- Job: cover the side opening of a robot turntable where the arm's cable harness turns forward and leaves.
- Datum: x forward from the swing axis, z up from the floor. The cover sits on a vertical milled face.
- The main opening spans about x −28 to 50 and z 256 to 320. A mouth runs on from it to about x 96, z 339; its front end must stay open for the harness, which is 36 mm thick.
- M5 threads, 10 mm deep, at (−66, 271), (17, 321), (68, 279), (20, 211), (−108, 213) and (−119, 264).
- Exposed to spatter, dust and knocks; carries nothing.
- Yearly need: 300.

Six given threads and an opening that must stay partly free set the outline: about 214 × 140 mm, with its upper front corner cut back so that the harness can leave past it. A hollow in the top edge follows the line between the upper screws.

Sand-cast A356 suits this free outline at 300 a year, and the bosses come with the casting. The cover is a shallow dish, 13 mm high with 5 mm walls, which leaves 8 mm of room inside. The sides have 4° of draft and the outer edge a 5 mm radius, so a passing hose finds no corner.

The screw heads are sunk 6 mm into the bosses. With 7 mm left under the head, an M5 × 16 screw engages 9 mm of the 10 mm thread. The rim is the only face that is milled flat. Milling alone would leave its edges sharp, also where it crosses the mouth beside the harness, so the outer and the inner edge are both broken by 0.3 mm all round.

CAD program (FreeCAD, mm):

```python
"""Side cover, seen from outside on the robot's right: x is forward, y is the height above the floor (the brief's z), z stands out from the milled face."""

import math
import FreeCAD as App
import Part
from FreeCAD import Vector

Z = Vector(0, 0, 1)
THIN_STOCK = 2
DRAFT = 1.5
EDGE_BREAK = 0.3  # on both edges of the milled rim, which a hand and the harness meet
CLEAR = {5: 5.5}
SEAT = {5: 10}


def through(at, size, wall, sunk):
    """Clearance holes for cap screws through a wall, counterbored for their heads."""
    tools = []
    for x, y in at:
        tools.append(Part.makeCylinder(CLEAR[size] / 2, wall + 1, Vector(x, y, -0.5)))
        tools.append(Part.makeCylinder(SEAT[size] / 2, sunk + 1, Vector(x, y, wall - sunk)))
    return tools


def inset(circles, by):
    return [(u, v, r - by) for u, v, r in circles]


def normals(circles):
    """The direction, in radians, in which each straight of the band faces."""
    return [math.atan2(b[1] - a[1], b[0] - a[0]) - math.acos((a[2] - b[2]) / math.dist(a[:2], b[:2])) for a, b in zip(circles, circles[1:] + circles[:1])]


def outline(circles, z=0):
    def point(c, t):
        return Vector(c[0] + c[2] * math.cos(t), c[1] + c[2] * math.sin(t), z)

    ways, edges = normals(circles), []
    for k, c in enumerate(circles):
        turn = (ways[k] - ways[k - 1]) % math.tau - math.tau * (c[2] < 0)
        edges.append(Part.Arc(*(point(c, ways[k - 1] + f * turn) for f in (0, 0.5, 1))).toShape())
        edges.append(Part.LineSegment(point(c, ways[k]), point(circles[(k + 1) % len(circles)], ways[k])).toShape())
    return Part.Wire(edges)


def lean(run, degrees):
    return run * math.tan(math.radians(degrees))


def slab(z, circles, height, draft=DRAFT, edge=0):
    """An outline drawn up from z with draft, its top edge rounded. A negative height goes down."""
    end = z + height
    solid = Part.makeLoft([outline(circles, z), outline(inset(circles, lean(abs(height), draft)), end)], True, True)
    if edge:
        solid = solid.makeFillet(edge, [e for e in solid.Edges if abs(e.CenterOfMass.z - end) < 0.001])
    return solid


COVER_WALL = 5
SIDE_H = 13
SIDE = [(-112, 218, 18), (-46, 300, 106), (28, 219, 20), (62, 281, 20), (22, 312, 22), (-58, 322, -38), (-114, 268, 18)]
SIDE_SCREWS = [(-66, 271), (17, 321), (68, 279), (20, 211), (-108, 213), (-119, 264)]


def dish(circles, height, wall, screws, boss, draft, edge):
    """A cast cover with its rim on z = 0 and stock under it, the room inside, which leaves a boss for each screw, and the flare that breaks the milled rim's inner edge."""
    edge_line = outline(circles)
    shell = slab(-THIN_STOCK, circles, height + THIN_STOCK, draft, edge)
    room = slab(-THIN_STOCK - 1, inset(circles, wall), height + THIN_STOCK + 1 - wall, draft, max(edge - wall, 2))
    bosses, middle = [], Part.Face(edge_line).CenterOfMass
    for x, y in screws:  # each widens toward the wall
        screw = Vector(x, y, 0)
        near = Part.Vertex(screw + (screw - middle).normalize())
        out = edge_line.distToShape(near)[1][0][0] - screw
        side = Z.cross(out) * 0.4
        bosses.append([(p.x, p.y, boss + 0.03 * height) for p in (screw, screw + out - side, screw + out + side)])
    flare = slab(-EDGE_BREAK, inset(circles, wall + lean(THIN_STOCK + 1, draft) - 2 * EDGE_BREAK), 3 * EDGE_BREAK, 45)
    feet = [slab(3 * EDGE_BREAK, inset(b, lean(height, DRAFT) - 2 * EDGE_BREAK), -5 * EDGE_BREAK, 45) for b in bosses]  # what it leaves of the bosses
    room = room.cut([slab(height, b, -height - THIN_STOCK - 2) for b in bosses])
    return shell, room, flare.cut(feet)


def rim_face(shell):
    """The stock to mill off below z = 0."""
    box = shell.BoundBox
    return Part.makeBox(box.XLength + 6, box.YLength + 6, THIN_STOCK + 1, Vector(box.XMin - 3, box.YMin - 3, -THIN_STOCK - 1))


shell, room, flare = dish(SIDE, SIDE_H, COVER_WALL, SIDE_SCREWS, 7, 4, 5)
part = shell.cut(room).cut(rim_face(shell))
part = part.cut(through(SIDE_SCREWS, 5, SIDE_H, 6))

rim = min(part.Faces, key=lambda f: f.CenterOfMass.z)
part = part.makeChamfer(EDGE_BREAK, rim.OuterWire.Edges)  # the rim's outer edge
result = part.cut(flare)  # and its inner one
Part.show(result)
```
